The hands of a coin-eating robot: a coin is laid here, carried up 46° and slid backward into the mouth.

Measured from the point midway between the two arms, on the line of their slots:
- Arms: inner faces 75.5 mm apart, 2.5 mm thick, each with a slot 8.2 x 2.7 mm, long side along the arm. A 2.3 mm screw with a 5 mm head enters from outside. Only the right arm is driven; this piece drives the left one.
- The arms' pivot is 60 mm behind. The body's front edge comes within 43.3 mm of that pivot, and nothing may touch it.
- Two metal contact plates, 35 x 10 mm, lie end to end along the slot line with 2 mm between them. Screws at 13.5 and 23.5 mm each side.
- A coin stop in front, 38 mm wide, reaching 18 mm forward; screws 15 mm each side, 9 mm forward.
- Coins: up to 27 mm, 8 g. Finger push: 2 N.

20,000 a year.

The piece must insulate two contact plates from each other, so plywood suits it, 2.5 mm thick and laser-cut. Its upper face is the seat for plates and coin stop, whose screws bite in 1.8 mm pilots.

The middle is 39 mm wide, for the 38 mm coin stop, and reaches 18 mm forward with it. Behind the slot line it ends at 12 mm. That is 48 mm from the pivot and passes the body's edge with 4.7 mm to spare, while still carrying most of a centred 27 mm coin.

Toward the arms it narrows to necks 15 mm wide, enough for the 10 mm plates, with 6 mm radii where they meet the middle. The tabs are 8 mm wide and lie along the arms, so they resist twist across their width and make the left arm follow the right. They are 2.3 mm long, ending inside the arm, and each has a 1.6 mm split for its screw.

CAD program (build123d, mm):

```python
"""Tray."""

from build123d import *

PLY = 2.5
TAB_OUT = PLY - 0.2  # a tab ends below the face, so that the screw's head clamps the slotted board
SHORT_TAB = 8
SPLIT_W, SPLIT_DEPTH = 1.6, 5  # the split that a screw bites into, and its depth behind the shoulder
PILOT_D = 1.8
LEAD_IN = 0.3
TRAY_SPAN, NECK_W = 75.5, 15
TRAY_W, TRAY_FRONT, TRAY_REAR, TRAY_R, NECK_R = 39, 18, 12, 4, 6
LIP_SCREW_X, LIP_SCREW_Y = 15, -9
CONTACT_L = 35
CONTACT_GAP = 2
CONTACT_PITCH = 5
CONTACT_X = (CONTACT_L + CONTACT_GAP) / 2
FROM_LEFT = (Align.MIN, Align.CENTER)


def tab(at, way, width, split=True, out=TAB_OUT):
    """A tab on the edge at `at`, pointing `way` degrees from x; a screw bites into its split."""
    with Locations(Location(at, way)):
        Rectangle(out - LEAD_IN, width, align=FROM_LEFT)
        with Locations((out - LEAD_IN, 0)):  # lead-in
            Polygon((0, -width / 2), (LEAD_IN, LEAD_IN - width / 2), (LEAD_IN, width / 2 - LEAD_IN), (0, width / 2), align=None)
        if split:
            with Locations((-SPLIT_DEPTH, 0)):
                Rectangle(SPLIT_DEPTH + out, SPLIT_W, align=FROM_LEFT, mode=Mode.SUBTRACT)


def holes(places, d):
    with Locations(*places):
        Circle(d / 2, mode=Mode.SUBTRACT)


CONTACT_SCREW_X = [side * (CONTACT_X + step * CONTACT_PITCH) for side in (-1, 1) for step in (-1, 1)]

half, neck, flare = TRAY_W / 2, NECK_W / 2, TRAY_REAR - NECK_W / 2
with BuildPart() as tray:
    with BuildSketch() as outline:
        right = [(half, -TRAY_FRONT), (half, -neck), (TRAY_SPAN / 2, -neck), (TRAY_SPAN / 2, neck), (half + flare / 2, neck), (half - flare / 2, TRAY_REAR)]
        Polygon(*right, *[(-x, y) for x, y in reversed(right)], align=None)
        fillet([v for v in outline.vertices() if abs(v.Y) > neck + 1], TRAY_R)
        fillet([v for v in outline.vertices() if abs(abs(v.Y) - neck) < 0.01 and abs(v.X) < half + flare], NECK_R)
        tab((-TRAY_SPAN / 2, 0), 180, SHORT_TAB)
        tab((TRAY_SPAN / 2, 0), 0, SHORT_TAB)
        holes([(x, 0) for x in CONTACT_SCREW_X], PILOT_D)
        holes([(-LIP_SCREW_X, LIP_SCREW_Y), (LIP_SCREW_X, LIP_SCREW_Y)], PILOT_D)
    extrude(amount=PLY)

result = tray.part
```
